This arm carries one motor of a quadcopter and is the part that breaks in a crash.

Positions are (along, across) in mm from the aircraft's centre. The arm's axis lies 49.7° from the fore-and-aft line.

- Motor axis at (162.5, 0). Four M3 screws on a 19 mm circle, at 45° to the arm, come from below. The shaft's foot screw and its 7 mm washer must pass through. The bell is 33.4 mm across.
- Two plates, 5 mm apart, clamp the root out to 50 mm from the centre.
- M3 screws pass through at (45, 0) and (28.2, -10.1).
- An M3 screw at (21.5, -1.8) also holds the circuit boards and must stay in place when the arm is changed.
- Each arm keeps to its own quarter of the aircraft.
- Load: 25 N upward at the motor in bursts, 10 N lasting.
- One part for all four corners; 8,000 a year.

The plates' spacing fixes the thickness at 5 mm. I rout the arm from phenolic laminate, flat and without countersinks, so it can be turned over for the opposite hand.

Since the board screw stays, the root has a 4 mm slot, open toward the centre. With the other two screws out and this one eased, the arm slides away along its own length. A lobe beside the root takes the screw at (28.2, -10.1).

Bending is greatest at the root, so the arm is 15 mm wide there and tapers to 10 mm at the motor. At the 3.2 mm screw hole, 25 x 117.5 / (11.8 x 5² / 6) = 60 MPa in bursts and 24 MPa lasting. The burst figure is above the 50 MPa I allow for lasting load and has to be tested.

The motor pad is 23 mm wide, with an 8 mm hole for the foot screw. A pierced point reaches 26 mm beyond the motor axis, 9 mm past the bell, and shields it from knocks.

The model, in OpenSCAD:

```openscad
// Arm. With its two own screws out and the stack screw eased, all from below, it slides out from between the plates.

$fn = 96;
eps = 0.01;

MOTOR_X = 105;
MOTOR_Y = 124;
ARM_R = norm([MOTOR_X, MOTOR_Y]);
ARM_ANGLE = atan2(MOTOR_Y, MOTOR_X);
ARM_T = 5;
MID_COLUMN = [26, 15];
STACK = 30.5;  // the 30.5 x 30.5 pattern of flight boards
ARM_SCREW_R = 45;
M3_HOLE = 3.2;
ARM_ROOT_W = 15;
ARM_NECK_W = 10;
ARM_PAD_W = 23;
ARM_TIP = 30.5;
ARM_GAP = 0.1;  // of each root from the centre lines
ARM_FORK = 4;  // the slot by which each root slides off its stack screw
SHAFT_CLEAR_D = 8;
EAR_R = 50;
MOTOR_PCD = 19;  // the M3 pattern of 28 mm motors

function unit(v) = v / norm(v);

// The points of the arc of radius r that rounds corner p between its neighbours.
function bend(before, p, after, r) =
    let (
        a = unit(before - p),
        b = unit(after - p),
        half = acos(a * b) / 2,
        centre = p + unit(a + b) * r / sin(half),
        from = p + a * r / tan(half) - centre,
        start = atan2(from.y, from.x),
        sweep = (180 - 2 * half) * sign(b.x * a.y - b.y * a.x),
        steps = ceil($fn * abs(sweep) / 360)
    )
    [for (i = [0 : steps]) let (t = start + sweep * i / steps) centre + r * [cos(t), sin(t)]];

// A face through corners [x, y, radius].
module outline(corners) {
    n = len(corners);
    xy = [for (c = corners) [c.x, c.y]];
    polygon([for (k = [0 : n - 1])
        each bend(xy[(k + n - 1) % n], xy[k], xy[(k + 1) % n], corners[k][2])]);
}

// The right half's corners, followed by their mirror images.
function both_halves(half) = concat(
    half,
    [for (k = [len(half) - 1 : -1 : 0]) let (c = half[k]) if (c.y != 0) [c.x, -c.y, c[2]]]
);

function turned(x, y, angle) =
    [x * cos(angle) - y * sin(angle), x * sin(angle) + y * cos(angle)];

// A point of the rear right arm, in the frame.
function on_arm(along, across) = turned(along, across, ARM_ANGLE);

function in_arm(x, y) = turned(x, y, -ARM_ANGLE);

// Where the line at v across the arm comes within the gap of a centre line: k = 0 for x, 1 for y.
function root_end(v, k) = (ARM_GAP - on_arm(0, v)[k]) / on_arm(1, 0)[k];

MOTOR_HOLES = [for (k = [0 : 3]) turned(MOTOR_PCD / 2, 0, 45 + 90 * k)];

root = ARM_ROOT_W / 2;
neck = ARM_NECK_W / 2;
pad = ARM_PAD_W / 2;
side = [
    [EAR_R, root, 30],
    [ARM_R - 12, neck, 1.8],
    [ARM_R - 10.5, pad, 3.5],
    [ARM_R - 4.5, pad, 3],
    [ARM_R - 2, pad - 1.8, 2],
    [ARM_R + 2, pad - 1.8, 2],
    [ARM_R + 4.5, pad, 3],
    [ARM_R + 9, pad, 5],
    [ARM_R + ARM_TIP, 0, 4]
];

stack_hole = in_arm(STACK / 2, STACK / 2);
along = stack_hole.x;
across = stack_hole.y;
half = ARM_FORK / 2;
fork = [
    [root_end(across - half, 1), across - half, 1],
    [along + half, across - half, half - 0.1],
    [along + half, across + half, half - 0.1],
    [root_end(across + half, 0), across + half, 1]
];

// the roots meet in the middle, and a lobe takes the column's screw
heel = concat(
    [
        [38, -root, 4],
        concat(in_arm(30.5, 11.5), 4),
        concat(in_arm(14, ARM_GAP), 3)
    ],
    fork,
    [[root_end(root, 0), root, 3]]
);

module hole(p, d) {
    translate([p.x, p.y, -eps])
        cylinder(d = d, h = ARM_T + 2 * eps);
}

module arm() {
    difference() {
        linear_extrude(ARM_T)
            outline(concat(both_halves(side), heel));

        translate([0, 0, -eps])
            linear_extrude(ARM_T + 2 * eps)
                outline(both_halves([[ARM_R + 11.5, 7.5, 1.7], [ARM_R + 25, 0, 1.7]]));

        hole([ARM_SCREW_R, 0], M3_HOLE);
        hole(in_arm(MID_COLUMN.x, MID_COLUMN.y), M3_HOLE);
        for (p = MOTOR_HOLES)
            hole([ARM_R, 0] + p, M3_HOLE);

        hole([ARM_R, 0], SHAFT_CLEAR_D);
    }
}

arm();
```
